Three identical arbors step up the speed in the gear train of a camera shutter. Each is driven at its teeth and carries the next wheel.

- They turn between two brass plates 2.45 mm apart, in 1.0 mm holes. One plate is 0.8 mm thick, and another part moves 0.15 mm beyond it.
- Each has 8 teeth of module 0.3, with a 20° pressure angle. The drivers have 72, 30 and 25 teeth, at centre distances of 12.0, 5.7 and 4.95 mm, with a profile shift of -0.3.
- The drivers are up to 1.0 mm thick, and lie within 1.05 mm of the arbor's toothed end.
- The wheel that each carries is 0.6 to 1.0 mm thick, with a 1.8 mm bore, and must not slip.
- Each exposure but the shortest starts the train with a sharp blow. The last arbor makes over six turns in an exposure, in as little as 1/30 s.
- Little or no oil.
- 3,000 a year.

Eight teeth are few enough for an ordinary cutter to undercut them badly. A profile shift of +0.3 thickens their roots, and with the drivers' -0.3 it keeps the given centre distances.

Teeth, wheel seat and pivots are one piece of 42CrMo4, turned, hobbed and hardened, with the pivots ground afterwards. Hard steel in brass suits pivots that run nearly dry and teeth that are struck.

The body is 2.35 mm long between its shoulders, so it has 0.1 mm of end play. The teeth take 1.3 mm, enough for any of the three drivers with some margin. The remaining 1.05 mm is the seat, 1.82 mm across, for a press fit in the wheels. The tooth roots lie on a 1.83 mm circle, so the hob can run out over the seat without cutting it.

The pivots are 0.97 mm thick and 0.85 mm long, and end flush with the thinner plate.

CAD program (OpenSCAD, mm):

```openscad
// Pinion.

$fn = 96;

PIN = 1.0;
CLOSE = 0.03;
TIGHT = 0.02;
MODULE = 0.3;
SHIFT = 0.3;
BACKLASH = 0.03;
PINION_TEETH = 8;
PIVOT_D = PIN - CLOSE;
PIVOT_L = 0.85;
WHEEL_BORE = 1.8;
PINION_W = 1.3;
ARBOR_L = 2.35;
ARC_STEPS = 12;

function polar(radius, angle) = radius * [cos(angle), sin(angle)];

function tip_radius(teeth, shift) = MODULE * (teeth / 2 + 1 + shift);

function involute(angle) = tan(angle) - angle * PI / 180;

// Points of the arc from a through b to c, both ends included.
function arc(a, b, c) =
    let (
        u = b - a,
        v = c - a,
        centre = a + [v[1] * (u * u) - u[1] * (v * v),
                      u[0] * (v * v) - v[0] * (u * u)] / (2 * cross(u, v)),
        p = a - centre,
        q = c - centre,
        start = atan2(p[1], p[0]),
        sweep = atan2(cross(p, q), p * q)
    )
    [for (i = [0:ARC_STEPS]) centre + polar(norm(p), start + sweep * i / ARC_STEPS)];

// An involute wheel of 20 degrees, with a tooth on +x.
// Its root lies below the base circle, where the flanks run radially.
module gear(teeth, shift, width) {
    base = MODULE * teeth / 2 * cos(20);
    root = MODULE * (teeth / 2 - 1.25 + shift);
    tip = tip_radius(teeth, shift);
    radii = [base, (base + tip) / 2, tip];
    half = [for (r = radii)
        ((PI / 2 + 2 * shift * tan(20) - BACKLASH / MODULE) / teeth
            + involute(20) - involute(acos(base / r))) * 180 / PI];
    pitch = 360 / teeth;
    gap = pitch - 2 * half[0];

    linear_extrude(height = width)
        polygon([for (k = [0:teeth - 1]) let (a = pitch * k) each concat(
            arc(polar(base, a - half[0]), polar(radii[1], a - half[1]), polar(tip, a - half[2])),
            [polar(tip, a)],
            arc(polar(tip, a + half[2]), polar(radii[1], a + half[1]), polar(base, a + half[0])),
            [for (i = [0:ARC_STEPS]) polar(root, a + half[0] + gap * i / ARC_STEPS)]
        )]);
}

// With its origin halfway between the pivots' shoulders, and room for its body on top.
module arbor(pivot_d, seat_d, body_l, pivot_l) {
    pivot = pivot_d / 2;
    seat = (seat_d + TIGHT) / 2;
    end = ARBOR_L / 2;

    rotate_extrude()
        polygon([
            [0, -end - pivot_l], [pivot, -end - pivot_l], [pivot, -end], [seat, -end],
            [seat, end - body_l], [pivot, end - body_l], [pivot, end + pivot_l], [0, end + pivot_l]
        ]);
}

module pinion() {
    union() {
        arbor(PIVOT_D, WHEEL_BORE, PINION_W, PIVOT_L);
        translate([0, 0, ARBOR_L / 2 - PINION_W])
            gear(PINION_TEETH, SHIFT, PINION_W);
    }
}

pinion();
```
